When an operator pulls the hand lever, this rod opens the upper isolating switch of a 12 kV panel. It links a crank on the lever's hub to a crank on the switch, with 712 mm between the two pins.

A clevis sits on each pin. Its M16 thread starts 88 mm from the pin and ends 64 mm from it, and an 8 mm lock nut goes against its end. The distance between pins must be adjustable at assembly, so that the switch blades go fully home.

The rod pushes to open and pulls to close. The worst case is 250 N on the 500 mm lever near the open end, where the rod's line passes 52 mm from the hub's axis: 250 x 500 / 52 = 2.4 kN.

It works indoors in an earthed zone, a few times a year. Make 400 yearly.

Pushing is the harder case, so the rod is checked for buckling. The clevises call for M16, and plain 16 mm bar is stiff enough: over 712 mm between pins, π² x 210,000 x 3,217 / 712² gives 13 kN, about five times the 2.4 kN load. A tube or a thicker bar would only add turned ends.

I use bright S235 bar, sawn to length, threaded at both ends and zinc plated. With 20 mm screwed into each clevis the length is 712 - 2 x (88 - 20) = 576 mm.

Each thread is 45 mm long: 20 mm in the clevis, 8 mm under the lock nut and 17 mm spare. Only 4 mm of the spare serves for setting, as the clevis's own thread is 88 - 64 = 24 mm long. Backed off by 4 mm, a clevis still holds 16 mm of thread, so the two together set the distance between pins by 8 mm either way. The pitch is 2 mm, so half a turn of a clevis changes the distance between pins by 1 mm. The ends are chamfered 1.6 mm to start the threads.

CAD program (OpenSCAD, mm):

```openscad
// Upper drive rod.

$fn = 96;

FRAME_TOP = 2180;
MEMBER = 60;
SIDE_RAIL_Z = [0, 625, 1638, FRAME_TOP - MEMBER];  // lower edges
DECK_THICK = 3;
DECK_Z = SIDE_RAIL_Z[2] - DECK_THICK;  // underside
HUB_AXIS = [18, 1242];
CRANK_R = 100;
ROTOR_CRANK_R = 150;
HUB_CRANK_ANGLE = [-90, -25];  // upper and lower switch, closed
CLEVIS_REACH = 88;
ROD_D = 16;
ROD_ENGAGED = 20;
ROTOR_AXIS = [575, DECK_Z - 30];
ROTOR_CRANK_ANGLE = -61;

function polar(centre, radius, angle) = centre + radius * [cos(angle), sin(angle)];

UPPER_DRIVE = [
    [HUB_AXIS, CRANK_R, HUB_CRANK_ANGLE[0]],
    [ROTOR_AXIS, ROTOR_CRANK_R, ROTOR_CRANK_ANGLE]
];

function pins_of(drive) = [for (crank = drive) polar(crank[0], crank[1], crank[2])];

function rod_length(drive) =
    let (pins = pins_of(drive))
    round(norm(pins[1] - pins[0])) - 2 * (CLEVIS_REACH - ROD_ENGAGED);

// Cylinder along z with both ends chamfered.
module rod(d, long, c) {
    hull() {
        cylinder(d = d - 2 * c, h = long);
        translate([0, 0, c]) cylinder(d = d, h = long - 2 * c);
    }
}

rod(ROD_D, rod_length(UPPER_DRIVE), ROD_D / 10);
```
